We need the front cross beam of the stand that holds a hose reel, one per unit, 60 a year. Take the beam's centre as datum, with near side negative.

It sits on two 50.8 mm square posts centred at ±584 mm. Their tops are 364.2 mm above the floor, and the reel's feet rest at 415 mm. Bars close its ends, with 1,206.3 mm between them. Two M10 reel bolts pass down through it at ±250 mm, 13 mm behind the centreline, each inside an 18 mm sleeve that takes the clamping force.

Two 16 mm control rods cross it at mid-height, front to back. One, at -370 mm, is level and turns in the beam as its bearing. The other, at +432 mm, rises 8.7° towards the back; the beam must carry it too, and let it turn freely.

Reel weight and a 500 N pull on the hose put 0.53 kN down at each bolt. It works outdoors.

Post tops and reel feet are 50.8 mm apart, which is a stock square tube. I take 50.8 x 3 mm S235, sawn square to 1,206.3 mm, drilled, welded to the posts and painted.

- Reel bolts: 18.3 mm holes through top and bottom, for the 18 mm sleeves. Set 13 mm back, a sleeve just clears the inside of the rear wall.
- Level rod: 16.5 mm holes through both upright walls, 0.5 mm over the rod, so the beam is its bearing.
- Sloping rod: over the beam's 50.8 mm depth it climbs 7.7 mm, and its own section is 16.2 mm tall, 23.9 mm in all. The hole is 25 mm, and the rod rests in it.

The worst section is at a reel bolt: 0.53 kN x 0.334 m = 177 Nm. With the holes taken out, about 5,900 mm³ remains, so the stress is 30 MPa.

Rain runs down the sloping rod into the beam, and the bars close its ends. Without drains, water stands 9.9 mm deep before it reaches the lower edge of the 25 mm hole. So the beam has two 8 mm holes through the bottom wall only, on the centreline at ±540 mm, just inside the posts.

The part in CadQuery (millimetres):

```python
"""Front beam."""

import cadquery as cq

T3 = 3.04
T6 = 6.35
SKID_W = 1219
POST = 50.8
POST_WALL = 3
POST_R = 4
POST_X = (152, 752)
BEAM_L = SKID_W - 2 * T6
FOAM_VALVE_Y = 370
POWDER_VALVE_Y = 432
ROD_HOLE = 16.5
ROD_SLANT_HOLE = 25
REEL_X = 465
FRAME_L = 650
FOOT_X = FRAME_L / 2 - T3
FOOT_BOLT = 22
FOOT_Y = 250
SLEEVE_HOLE = 23 / 32 * 25.4
BEAM_DRAIN = 8
BEAM_DRAIN_Y = 540  # just inside the posts
SIDES = (-1, 1)


def box_tube(w, h, wall, corner, length):
    bore = (
        cq.Workplane("XY")
        .box(w - 2 * wall, length, h - 2 * wall)
        .edges("|Y")
        .fillet(corner - wall)
    )
    return cq.Workplane("XY").box(w, length, h).edges("|Y").fillet(corner).cut(bore)


FOOT_BOLT_X = [REEL_X + side * (FOOT_X - FOOT_BOLT) for side in SIDES]
ROD_HOLES = [(-FOAM_VALVE_Y, ROD_HOLE), (POWDER_VALVE_Y, ROD_SLANT_HOLE)]  # the valve rods' bearings
bolt_x = FOOT_BOLT_X[0] - POST_X[0]

sleeve_holes = (
    cq.Workplane("XY")
    .pushPoints([(bolt_x, side * FOOT_Y) for side in SIDES])
    .circle(SLEEVE_HOLE / 2)
    .extrude(POST, both=True)
)
result = box_tube(POST, POST, POST_WALL, POST_R, BEAM_L).cut(sleeve_holes)

for y, size in ROD_HOLES:
    rod_hole = cq.Workplane("YZ").center(y, 0).circle(size / 2).extrude(POST, both=True)
    result = result.cut(rod_hole)

drains = (  # through the bottom wall only
    cq.Workplane("XY")
    .pushPoints([(0, side * BEAM_DRAIN_Y) for side in SIDES])
    .circle(BEAM_DRAIN / 2)
    .extrude(-POST)
)
result = result.cut(drains)
```
